One part should serve as hinge and return spring in all fourteen joints of a prosthetic hand: 560 a year, with money for one small tool.

It joins two hard printed bones. Each has a 3 mm hole parallel to the hinge axis and 5.4 mm from it. A 1.2 mm slot leads from the hole toward the axis, opening into round lips that leave 3.6 mm free between the bones. On the back, hole and slot run together at a 25° slope. Each hole has two round grooves, 4 mm across, 3 mm either side of the middle. The part is pushed in sideways by hand and must stay there. The slimmest joint is 14.5 mm wide and needs 1.3 mm of it for a floor.

Joints close by up to 80° from the open position, where the two slots lie in line; there the bones stop against each other and can't bend further back. With nothing pulling, the part must hold a level finger open against 4.6 N mm. A tendon can press the bones together with 35 N.

Fourteen joints with the same seats justify a mould, and 80° of bend calls for an elastomer: thermoplastic polyurethane of about 85 Shore A.

A web 1.2 mm thick and 13 mm wide fills the slots and still leaves a floor in the slimmest joint. With a modulus near 25 MPa, its stiffness is 25 × 1.87 / 3.6 = 13 N mm a radian. As a strut it buckles at about 36 N, just above the tendon's 35.

A flat web would give no force at the open position. So the link is moulded bowed by 32°, and the slots press it straight. Less 1.6° for the beads' play, that gives 13 × 0.53 = 6.9 N mm when new. Held straight, the polyurethane relaxes by about a quarter, which leaves 6.9 × 0.75 = 5.2 N mm, still above the 4.6 asked.

The beads are 2.9 mm across, 0.1 mm under their holes, so that they don't spread the bones' jaws. Two rings on each, 3.8 mm across, snap into the grooves and keep the link from creeping out sideways. The beads' backs slope into the web at 25° to match the holes.

The part in FreeCAD (millimetres):

```python
"""Hinge link. As moulded, with its bow: the keyholes' lips press the web straight."""

import math
import FreeCAD as App
import Part
from FreeCAD import Vector

BEAD_D, BEAD_X, WEB_T, LINK_FREE, LINK_BOW = 3, 5.4, 1.2, 3.6, 32  # links and their keyholes
BEAD_PLAY = 0.1
LINK_W, RING_Z, RING_GRIP, RING_R = 13, 3, 0.8, 0.5  # two rings on each bead snap into grooves, and keep it in its keyhole
BEAD_FLANK = 25  # each bead runs out into the back of the web, so that its keyhole has a sloping roof on the printer, and no hanging lip
SIDES = (1, -1)

half, bow = WEB_T / 2, math.radians(LINK_BOW)
span = LINK_FREE / bow * math.sin(bow / 2) + (BEAD_X - LINK_FREE / 2) * math.cos(bow / 2)


def bead_outline(side, grow=0):
    """The bead with its flank and the straight part of the web; also the web's upper and lower end points."""
    r, a = (BEAD_D + grow) / 2, math.radians(BEAD_FLANK)
    straight = BEAD_X - LINK_FREE / 2
    place = App.Placement(Vector(side * span, 0, -LINK_W / 2), App.Rotation(Vector(0, 0, 1), -side * LINK_BOW / 2))
    top, neck, tip, tangent, back, bottom = [place.multVec(Vector(side * x, y, 0)) for x, y in (
        (-straight, half),
        (-math.sqrt(r**2 - half**2), half),
        (r, 0),
        (-r * math.sin(a), -r * math.cos(a)),
        (-(r - half * math.cos(a)) / math.sin(a), -half),
        (-straight, -half),
    )]
    edges = [
        Part.LineSegment(top, neck).toShape(),
        Part.Arc(neck, tip, tangent).toShape(),
        Part.LineSegment(tangent, back).toShape(),
        Part.LineSegment(back, bottom).toShape(),
    ]
    return edges, top, bottom


right, right_top, right_bottom = bead_outline(1, -BEAD_PLAY)
left, left_top, left_bottom = bead_outline(-1, -BEAD_PLAY)

# the middle of the bowed web
bend = LINK_FREE / bow
crest = span * math.tan(bow / 2) - bend / math.cos(bow / 2) + bend
upper = Part.Arc(left_top, Vector(0, crest + half, -LINK_W / 2), right_top).toShape()
lower = Part.Arc(right_bottom, Vector(0, crest - half, -LINK_W / 2), left_bottom).toShape()

outline = Part.Wire(right + [lower] + left[::-1] + [upper])
link = Part.Face(outline).extrude(Vector(0, 0, LINK_W))
link = link.makeChamfer(0.3, [e for e in link.Edges if abs(abs(e.CenterOfMass.z) - LINK_W / 2) < 1e-5])

rings = [
    Part.makeTorus((BEAD_D + RING_GRIP) / 2 - RING_R, RING_R, Vector(x * span, 0, z * RING_Z))
    for x in SIDES for z in SIDES
]
link = link.fuse(rings)

result = link
Part.show(result)
```
